We need 2,000 arms a year for a quadcopter, each joining a motor to the centre frame and carrying 60 N of lift at the motor axis, which is the datum. Inboard, the arm is clamped between two flat plates 26 mm apart by M5 bolts at 201 and 244.5 mm, and may run to 265 mm; outboard, it fills a box 26 mm square inside, held by upright M3 bolts at 39.5 and 58 mm and a cross bolt at 50 mm, and must stop short of a wire grommet whose edge is at 30.5 mm. Three 3.5 mm motor wires run along it and must not chafe through to anything live, reinforcing inserts will be bonded into both ends, and cost counts for more than stiffness.

The plates and the box both want a 26 mm square outside, so a square tube fits without clamps or saddles, and the wires go inside. With a 1.5 mm wall, the 12 N m at the outer M5 bolt gives about 13 MPa across the drilled section.

Phenolic laminate tube insulates the wires and costs far less than carbon. It is also more flexible, so its resonance with the motor must be tested.

The tube is sawn to 223 mm. It ends 33 mm from the motor axis, 2.5 mm clear of the grommet, and runs 11.5 mm past the inner bolt. A jig places the 5.3 and 3.2 mm holes, which are close fits because they, and not the inserts' holes, locate the bolts.

CAD program (CadQuery, mm):

```python
"""Arm."""

import cadquery as cq

TUBE = 26
M3_HOLE = 3.2
M5_HOLE = 5.3
TUBE_WALL = 1.5
TUBE_CORNER = 2
ARM_ROOT, ARM_TIP = -256, -33
ROOT_BOLTS = (-244.5, -201)
TIP_BOLTS = (-58, -39.5)
BOX_MIDDLE = -5.5
CROSS_BOLTS = (BOX_MIDDLE - 44.5, BOX_MIDDLE + 44.5)


def rounded_bar(size, corner):
    """A square bar with rounded corners, as long as the arm."""
    return (
        cq.Workplane("YZ", origin=(ARM_ROOT, 0, 0))
        .rect(size, size)
        .extrude(ARM_TIP - ARM_ROOT)
        .edges("|X")
        .fillet(corner)
    )


def bolt_holes(plane, xs, diameter):
    """Holes through a piece of an arm, at each x."""
    return (
        cq.Workplane(plane)
        .pushPoints([(x, 0) for x in xs])
        .circle(diameter / 2)
        .extrude(TUBE, both=True)
    )


arm = (
    rounded_bar(TUBE, TUBE_CORNER)
    .cut(rounded_bar(TUBE - 2 * TUBE_WALL, TUBE_CORNER - TUBE_WALL))
    .cut(bolt_holes("XY", ROOT_BOLTS, M5_HOLE))
    .cut(bolt_holes("XY", TIP_BOLTS, M3_HOLE))
    .cut(bolt_holes("XZ", CROSS_BOLTS[:1], M3_HOLE))
)

result = arm
```
